A battery bay has to stay dry when the machine is hosed. Its upright rim is a rounded rectangle, 122.4 x 79.4 mm inside with corners of about 12.7 mm, and its top edge is 2.4 mm wide. With the lid shut, a flat plastic liner lies 1.9 mm above that edge. The liner measures 131 x 88 mm with 17 mm corners and is centred on the rim.

Design the seal between them. It stays on the liner when the lid is opened. The lid swings on a hinge 11 mm outside one short side of the rim, and its catch has 0.1 mm of play. One hand must be able to press it shut, so the seal has to be soft. 50,000 a year, several years outdoors.

The gap is 1.9 mm and can grow by the catch's play. A hard rubber ring would need more force than one hand likes to give, so I choose closed-cell foam, 3 mm thick, of EPDM, which stands sun and rain. It is squeezed by 1.1 mm, or 37%, and still presses when the play opens.

The ring is flat, so it is cut from sheet with a steel-rule die, and needs no mould. It is glued to the liner, where it is out of the way of the hand and the battery.

Its band is 5 mm wide, from 120 x 77 mm inside to 130 x 87 mm outside. The rim is only 2.4 mm wide, so the foam overlaps it by about 1.2 mm inside and 1.4 mm outside. That covers glue placed slightly off and the lid's side play. The outer edge stays 0.5 mm inside the liner's, so nothing hangs over to peel.

The part in FreeCAD (millimetres):

```python
"""Lid seal. The rim's centre lies at x 87.5, y -88.5; z counts up from the face that meets the rim, and the top is glued to the liner."""

import FreeCAD as App
import Part
from FreeCAD import Vector

FOAM_T = 3
LID_Y = -88.5
BAY_X = 87.5
BAY_L = 121
BAY_W = 78


def prism(x, y, length, width, radius, height, inset=0):
    """A block with rounded upright corners, its outline moved inward by inset."""
    length, width = length - 2 * inset, width - 2 * inset
    block = Part.makeBox(length, width, height, Vector(x - length / 2, y - width / 2, 0))
    corners = [e for e in block.Edges if abs(e.CenterOfMass.z - height / 2) < 0.001]
    return block.makeFillet(radius - inset, corners)


def band(x, y, length, width, radius, height, thickness, inset=0):
    """A wall inside the outline."""
    outer = prism(x, y, length, width, radius, height, inset)
    return outer.cut(prism(x, y, length, width, radius, height, inset + thickness))


seal = band(BAY_X, LID_Y, BAY_L, BAY_W, 12, FOAM_T, 5, -4.5)

result = seal
Part.show(result)
```
